A robot's lifting platform (1,000 a year) carries a turntable bearing and its drive. Datum: the bearing's centre, x right, y forward. On top sits the bearing's inner ring: eight M6 screws on a 198 mm circle, the first 22.5° from x, and two 5 mm dowels standing 6 mm out at y = ±99, their spacing true to ±0.22 mm. The drive hangs below at y = -175, with a 40 mm pilot and four M5 screws on 52 mm, at 45° to x; its 54 mm pinion starts 18 mm above its flange, and gear distance matters. Lifting lugs bolt underneath by M6 pairs at x = ±115.75, y = ±114 and ±146. Guide posts with 16 mm spigots stand at x = ±72. An M18 switch goes at (-65, -178). A camera needs 100 mm clear in the centre. All must pass a 432 mm round opening. One lug may take 1,400 N.

All the neighbours bolt on from above or below, so one flat 12 mm plate of 6061-T6 joins them with little mass. It is laser-cut, then the seats of posts, dowels and drive are machined in one set-up, which fixes the gear distance. A lug lies about 75 mm outside the bearing's screw circle; 1,400 N there, over 150 mm of plate width, makes 29 MPa.

Two tight dowel holes could not accept ±0.22 mm of spacing. I ream one hole to 5.02 mm, on the pinion's side, where it sets the gears' mesh. The other is a slot 5.05 mm wide, 7 mm long and 7 mm deep, in line with it, so it only stops the ring from turning.

The drive's screw heads are sunk 5.5 mm, since the pinion turns only 6 mm above the plate. The outline is 270 mm wide with a tapered nose round the drive, and its corners stay within about 210 mm of the centre to pass the opening.

CAD program (FreeCAD, mm):

```python
"""Lift frame."""

import math
import FreeCAD as App
import Part
from FreeCAD import Vector

BELL_X = 110
LINK_T = 11.5
LIFT_Y, LUG_BOLTS = 130, 32
FRAME_T = 12
FRAME_W = 270
FRAME_L = 316
FRAME_R = 209
GUIDE_X = 72
SPIGOT_D = 16
CAMERA_HOLE = 100
MODULE = 2
RING_TEETH = 150
PINION_TEETH = 25
PINION_Y = -MODULE * (RING_TEETH + PINION_TEETH) / 2
TURN_PILOT = 40
TURN_PCD = 52
SLEW_INNER_PCD = 198
SLEW_HOLE_D, SLEW_SLOT_W, SLEW_SLOT_L, SLEW_SLOT_DEPTH = 5.02, 5.05, 7, 7  # the dowels' hole and slot in the lift frame
SLEW_SLOT_AT, SLEW_HOLE_AT = (0, SLEW_INNER_PCD / 2), (0, -SLEW_INNER_PCD / 2)
HOME_AT = (-65, -178)
SIDES, ENDS = (1, -1), (-1, 1)  # right and left; rear and front
FREE = {3: 3.4, 4: 4.5, 5: 5.5, 6: 6.6, 8: 9}  # ISO 273 clearance holes


def sin(angle):
    return math.sin(math.radians(angle))


def cos(angle):
    return math.cos(math.radians(angle))


def polar(radius, angle, about=(0, 0)):
    return about[0] + radius * cos(angle), about[1] + radius * sin(angle)


def ring(pcd, count, start=0, about=(0, 0)):
    return [polar(pcd / 2, start + 360 * k / count, about) for k in range(count)]


def pair(apart, about=(0, 0)):
    return [(about[0] + i * apart / 2, about[1]) for i in ENDS]


def rounds(spots, d, bottom=-1):
    """Cylinders from the bottom height to just above the frame."""
    return [Part.makeCylinder(d / 2, FRAME_T + 1 - bottom, Vector(x, y, bottom)) for x, y in spots]


FRAME_LUG_SCREWS = [(side * (BELL_X + LINK_T / 2), end * LIFT_Y + k * LUG_BOLTS / 2) for end in ENDS for side in SIDES for k in ENDS]


def dowel_slot():
    """In line with both dowels: the one beside the pinion sets the gears' distance, and this one only clocks the ring."""
    r = SLEW_SLOT_W / 2
    h = (SLEW_SLOT_L - SLEW_SLOT_W) / 2
    wire = Part.Wire([
        Part.LineSegment(Vector(r, -h, 0), Vector(r, h, 0)).toShape(),
        Part.Arc(Vector(r, h, 0), Vector(0, h + r, 0), Vector(-r, h, 0)).toShape(),
        Part.LineSegment(Vector(-r, h, 0), Vector(-r, -h, 0)).toShape(),
        Part.Arc(Vector(-r, -h, 0), Vector(0, -h - r, 0), Vector(r, -h, 0)).toShape(),
    ])
    slot = Part.Face(wire).extrude(Vector(0, 0, SLEW_SLOT_DEPTH + 1))
    return slot.translated(Vector(*SLEW_SLOT_AT, FRAME_T - SLEW_SLOT_DEPTH))


def mirrored(points):
    """A closed outline from its upper half."""
    return [*points, *((x, -y) for x, y in reversed(points))]


outline = [Vector(y, x, 0) for x, y in mirrored([(-FRAME_R, 22), (-192, 82), (-FRAME_L / 2, FRAME_W / 2), (FRAME_L / 2, FRAME_W / 2)])]
frame = Part.Face(Part.makePolygon(outline + outline[:1])).extrude(Vector(0, 0, FRAME_T))
frame = frame.makeFillet(15, [e for e in frame.Edges if e.BoundBox.ZLength > FRAME_T / 2])

turn_screws = ring(TURN_PCD, 4, 45, (0, PINION_Y))
frame = frame.cut([
    *rounds([(0, 0)], CAMERA_HOLE),
    *rounds([(0, PINION_Y)], TURN_PILOT),
    *rounds([HOME_AT], 18.5),
    *rounds(pair(2 * GUIDE_X), SPIGOT_D),
    *rounds(FRAME_LUG_SCREWS, FREE[6]),
    *rounds(ring(SLEW_INNER_PCD, 8, 22.5), 6),
    *rounds([SLEW_HOLE_AT], SLEW_HOLE_D),
    dowel_slot(),
    *rounds(turn_screws, FREE[5]),
])
frame = frame.cut(rounds(turn_screws, 2 * 4.75, FRAME_T - 5.5))

result = frame
Part.show(result)
```
